We need the last housing before a welding robot's wrist. It holds the wrist between two cheeks and contains both wrist motors. Datum: bend axis on the arm's centre line; x forward, y left.

- Wrist: drum radius 48, 78 wide, nose 90 long, bends ±140°.
- Left bend reducer and right bearing cap: seats at y = ±48, body 68, flange 85, M3 threads on 77 (eight left, four right).
- Motors, 60 square, 90 long, lying across: shafts at x = −322.5 to the left and −225 to the right. Each hangs on a plate with four M4, 28 × 73.
- Belt covers: joints at y = ±56, ten M4 each.
- Arm tube: ends at x = −600, recess 88 × 4, eight M6 on 106, 6 mm dowel 53 above centre.

Payload is 20 kg, 185 mm ahead of the axis. An emergency stop bends the rear joint with about 700 N m. Harness comes in through the tube and a rubber bush, 75 across and 20 long, in this housing's rear end. Keep it light; IP54. 400 a year.

Light weight and deep rooms point to cast aluminium: A356 in sand, with cores for motor bay and fork. Both sides are then milled, with the cheeks' bores in line.

The cheeks stand 82 mm apart, 2 mm clear of the wrist on each side. The fork's root is a V whose flanks lie at 40° to the arm, the line that the nose takes when folded to 140°. A square root would need a longer fork.

The motor bay is 64 mm high and open to both sides, so each motor slides in from its own belt's side with 2 mm above and below. Pockets 8 mm deep in the side faces seat the motor plates.

Behind the bay the body becomes a tube of 86 mm outside and 72 mm bore for the harness. 700 N m gives 700,000 / 31,750 mm³ = 22 MPa there. Four ribs stiffen the step to the rear flange, and notches milled into that flange's front seat the eight screws.

CAD program (CadQuery, mm):

```python
"""Forearm."""

import math
import cadquery as cq

UPPER_ARM_L = 1800
DRAFT, STOCK, LEAD, PLAY = 1.5, 3, 0.5, 0.04  # casting draft, machining stock, lead-in chamfer, clearance of a spigot
GASKET_T = 1  # the screws squeeze it by a fifth
PITCH = {4: 0.7}
TAP_DRILL = {4: 3.3}
CLEARANCE = {6: 6.6}
SLOT_LONGER, SLOT_WIDER = 1.5, 0.02  # a dowel's slot, beyond the dowel's diameter


def tapped(places, d, depth):
    """Blind tapped holes below the points of a workplane, with the tap drill running out below the thread."""
    thread = places.circle(d / 2).extrude(-depth)
    drill = places.circle(TAP_DRILL[d] / 2).extrude(-depth - 2 * PITCH[d])
    return thread.union(drill)


def outline(*points):
    """A face through corners (x, y), or (x, y, radius) where they are rounded."""
    corners = [p[:2] for p in points]
    sketch = cq.Sketch().polygon([*corners, corners[0]])
    for x, y, *radius in points:
        if radius:
            sketch = sketch.reset().vertices(cq.selectors.NearestToPointSelector((x, y, 0))).fillet(radius[0])
    return sketch.reset()


def slab(points, half, edge):
    """A side outline (x, z), drawn from the parting plane to both sides with draft, its outer edges rounded."""
    side = cq.Workplane("XZ").placeSketch(outline(*points)).extrude(half, taper=DRAFT)
    return side.faces("<Y").edges().fillet(edge).mirror("XZ", union=True)


def section(x, y0, y1, z0, z1, n):
    """The outline across X at x: y0 to y1 wide at the parting, z0 to z1 high. n: 2 an ellipse, 6 nearly square."""
    y, half, edges = (y0 + y1) / 2, (y1 - y0) / 2, []
    for high in (z1, z0):
        lean = abs(high) * math.tan(math.radians(DRAFT))
        turns = [k * math.pi / 400 for k in range(401)]
        rise = [abs(math.sin(t)) ** (2 / n) if 0 < k < 400 else 0 for k, t in enumerate(turns)]
        fine = [cq.Vector(x, y + (half - lean * r) * math.copysign(abs(math.cos(t)) ** (2 / n), math.cos(t)), high * r) for t, r in zip(turns, rise)]
        run = [0]
        for a, b in zip(fine, fine[1:]):
            run.append(run[-1] + (b - a).Length)
        points = [fine[0]]
        for k in range(1, 12):
            s = run[-1] * k / 12
            i = sum(r <= s for r in run) - 1
            points.append(fine[i] + (fine[i + 1] - fine[i]) * ((s - run[i]) / (run[i + 1] - run[i])))
        points.append(fine[-1])
        ways = [cq.Vector(0, -lean, way * high).normalized() * (run[-1] / 12) for way in (1, -1)]
        edges.append(cq.Edge.makeSpline(points, tangents=ways, parameters=list(range(13)), scale=False))
    return cq.Wire.assembleEdges(edges)


def even(rows, count):
    """Rows at even steps, on curves that pass through the given ones without overshoot."""
    steps = [math.hypot(b[0] - a[0], max(abs(v - u) for u, v in zip(a[1:5], b[1:5]))) for a, b in zip(rows, rows[1:])]
    rates = [[(v - u) / h for u, v in zip(a, b)] for a, b, h in zip(rows, rows[1:], steps)]
    slopes = [rates[0], *([2 * p * q / (p + q) if p * q > 0 else 0 for p, q in zip(a, b)] for a, b in zip(rates, rates[1:])), rates[-1]]
    out = []
    for i in range(count):
        s, k = i * sum(steps) / (count - 1), 0
        while k < len(steps) - 1 and s > steps[k]:
            s, k = s - steps[k], k + 1
        t, h = s / steps[k], steps[k]
        out.append([(1 + 2 * t) * (1 - t) ** 2 * a + t * (1 - t) ** 2 * h * p + t * t * (3 - 2 * t) * b + t * t * (t - 1) * h * q
                    for a, b, p, q in zip(rows[k], rows[k + 1], slopes[k], slopes[k + 1])])
    return out


B_FLANGE_D, B_BODY = 85, 68  # the reducer unit's flange and body
TUBE_END = 1200
FOREARM_CIRCLE = 106
FORE_START = TUBE_END - UPPER_ARM_L
FOREARM_GRIP = 13
CHEEK_IN = 41
CHEEK_SEAT = 48
CHEEK_OUT = 56
B_CENTRES, T_CENTRES = 322.5, 225  # belts of 759 and 558
W_PLATE_T, W_PLATE_SCREWS = 4, (28, 73)

NECK_R = 63
NECK_SPIGOT = 88
FOREARM_R = 50
COVER_BACK = -373
FOREARM_NECK = [(-592, -43, 43, -43, 43, 2), (-490, -43, 43, -43, 43, 2), (-450, -46, 46, -48, 48, 3), (-415, -48, 48, -52, 52, 5), (-360, -48, 48, -52, 52, 5)]
FORK = [(70, -60), (70, 60), (-144, 60), (-72, 0, 22), (-144, -60)]
FOREARM_PADS = [(-372, -290), (-270, -190)]  # blank pads along the top
BAY_FROM, BAY_TO, BAY_HALF, FOREARM_BORE = -408, -108, 32, 72
COVER_HOLES = [(x, z) for x in (-368, -274, -180, -86, -34) for z in (-41, 41)]


def forearm_skin():
    skin = (
        cq.Workplane("XZ")
        .center(COVER_BACK / 2, 0)
        .slot2D(2 * FOREARM_R - COVER_BACK, 2 * FOREARM_R)
        .extrude(CHEEK_OUT + STOCK, taper=DRAFT)
        .mirror("XZ", union=True)
    )
    neck = cq.Solid.makeLoft([section(*row) for row in even(FOREARM_NECK, 14)])
    skin = skin.union(cq.Workplane(obj=neck).rotate((0, 0, 0), (1, 0, 0), 90))
    flange = outline((FORE_START - 6, 0), (FORE_START + 17, 0), (FORE_START + 14, NECK_R, 3), (FORE_START - 6, NECK_R))
    skin = skin.union(cq.Workplane("XY").placeSketch(flange).revolve(360, (0, 0, 0), (1, 0, 0)))
    rib = slab([(-594, 36), (-440, 36), (-450, 47, 20), (-565, 52, 30), (-582, NECK_R - 2, 6), (-594, NECK_R - 2)], 8, 3)
    for k in range(4):
        skin = skin.union(rib.rotate((0, 0, 0), (1, 0, 0), 90 * k))
    for x0, x1 in FOREARM_PADS:
        skin = skin.union(slab([(x0, 44), (x1, 44), (x1 - 6, FOREARM_R + 3, 5), (x0 + 6, FOREARM_R + 3, 5)], 14, 2))
    return skin


def forearm_room():
    bay = (
        cq.Workplane("XY")
        .box(BAY_TO - BAY_FROM, 2 * (CHEEK_OUT + 10), 2 * BAY_HALF)
        .edges("|Y")
        .fillet(30)
        .translate(((BAY_FROM + BAY_TO) / 2, 0, 0))
    )
    bore = (
        cq.Workplane("XY")
        .polyline([(FORE_START - 14, 0), (-370, 0), (-370, 30), (-405, 30), (-430, FOREARM_BORE / 2), (FORE_START - 14, FOREARM_BORE / 2)])
        .close()
        .revolve(360, (0, 0, 0), (1, 0, 0))
    )
    return bay.union(bore)


def fork_room():
    return cq.Workplane("XZ").placeSketch(outline(*FORK)).extrude(CHEEK_IN, both=True)


def motor_seat(x):
    """The pocket for a motor's plate in the cheek at -y, with its four tapped holes."""
    floor = cq.Workplane("XZ", origin=(x, -CHEEK_SEAT, 0))
    pocket = floor.rect(52, 84).extrude(CHEEK_OUT - CHEEK_SEAT).edges("|Y").fillet(5)
    places = cq.Workplane("XZ", origin=(x, -CHEEK_SEAT, 0)).rarray(*W_PLATE_SCREWS, 2, 2)
    return pocket.union(tapped(places, 4, 12 - W_PLATE_T + 2 * PITCH[4]))


forearm = forearm_skin().cut(forearm_room()).cut(fork_room())

# both cheeks: the cover's face, the reducer's seat and the cover's screws
cover_face = (
    cq.Workplane("XZ", origin=(COVER_BACK / 2, -CHEEK_OUT, 0))
    .rect(490, 110)
    .extrude(5)
    .edges("|Y")
    .fillet(5)
)
reducer_seat = (
    cq.Workplane("XY")
    .polyline([
        (0, -CHEEK_OUT),
        ((B_FLANGE_D + 1) / 2, -CHEEK_OUT),
        ((B_FLANGE_D + 1) / 2, -CHEEK_SEAT),
        (B_BODY / 2 + LEAD, -CHEEK_SEAT),
        (B_BODY / 2, -CHEEK_SEAT + LEAD),
        (B_BODY / 2, -CHEEK_IN + 1),
        (0, -CHEEK_IN + 1),
    ])
    .close()
    .revolve(360, (0, 0, 0), (0, 1, 0))
)
cover_taps = tapped(cq.Workplane("XZ", origin=(0, -CHEEK_OUT, 0)).pushPoints(COVER_HOLES), 4, 16 - (9 + GASKET_T) + 2 * PITCH[4])
for tool in (cover_face, reducer_seat, cover_taps):
    forearm = forearm.cut(tool).cut(tool.mirror("XZ"))

# motors
forearm = forearm.cut(motor_seat(-B_CENTRES).mirror("XZ")).cut(motor_seat(-T_CENTRES))

# screws of the reducer's case and of the cap opposite, tapped through the cheeks
case_taps = cq.Workplane("XZ", origin=(0, CHEEK_SEAT, 0)).polarArray(77 / 2, 22.5, 360, 8).circle(3 / 2).extrude(CHEEK_SEAT - CHEEK_IN)
cap_taps = cq.Workplane("XZ", origin=(0, -CHEEK_SEAT, 0)).polarArray(77 / 2, 45, 360, 4).circle(3 / 2).extrude(CHEEK_IN - CHEEK_SEAT)
forearm = forearm.cut(case_taps).cut(cap_taps)

# the flange's face, spigot and bore
end_face = cq.Workplane("YZ", origin=(FORE_START - 3, 0, 0)).circle(NECK_R + 2).extrude(-5)
shoulder = cq.Workplane("YZ", origin=(FORE_START, 0, 0)).circle(NECK_R + 2).circle((NECK_SPIGOT - PLAY) / 2).extrude(-3)
end_bore = cq.Workplane("YZ", origin=(FORE_START + 20, 0, 0)).circle((FOREARM_BORE + 3) / 2).extrude(-23)
forearm = forearm.cut(end_face).cut(shoulder).cut(end_bore)

# the flange's screws, and a slot that clocks it on a dowel
screw_holes = (
    cq.Workplane("YZ", origin=(FORE_START + FOREARM_GRIP, 0, 0))
    .polarArray(FOREARM_CIRCLE / 2, 22.5, 360, 8)
    .circle(CLEARANCE[6] / 2)
    .extrude(-FOREARM_GRIP)
)
dowel_slot = (
    cq.Workplane("YZ", origin=(FORE_START, 0, 53))
    .rect(6 + SLOT_WIDER, 6 + SLOT_LONGER)
    .extrude(10)
    .edges("|X")
    .fillet(6 / 2 - 0.1)
)
forearm = forearm.cut(screw_holes).cut(dowel_slot)

# notches milled from four sides into the front of the flange, for the heads of its eight screws
head_y = FOREARM_CIRCLE / 2 * math.sin(math.radians(22.5))
head_seats = (
    cq.Workplane("XY", origin=(FORE_START + FOREARM_GRIP + 10 / 2, 0, 42.5))
    .pushPoints([(0, -head_y), (0, head_y)])
    .rect(10, 21)
    .extrude(FOREARM_CIRCLE / 5)
    .edges("|Z")
    .fillet(4.2)
)
for k in range(4):
    forearm = forearm.cut(head_seats.rotate((0, 0, 0), (1, 0, 0), 90 * k))

# mastering hole: a two-pin gauge enters it when the axis stands at 0
forearm = forearm.cut(cq.Workplane("XY", origin=(0, -45, -FOREARM_R)).circle(4 / 2).extrude(6))

result = forearm
```
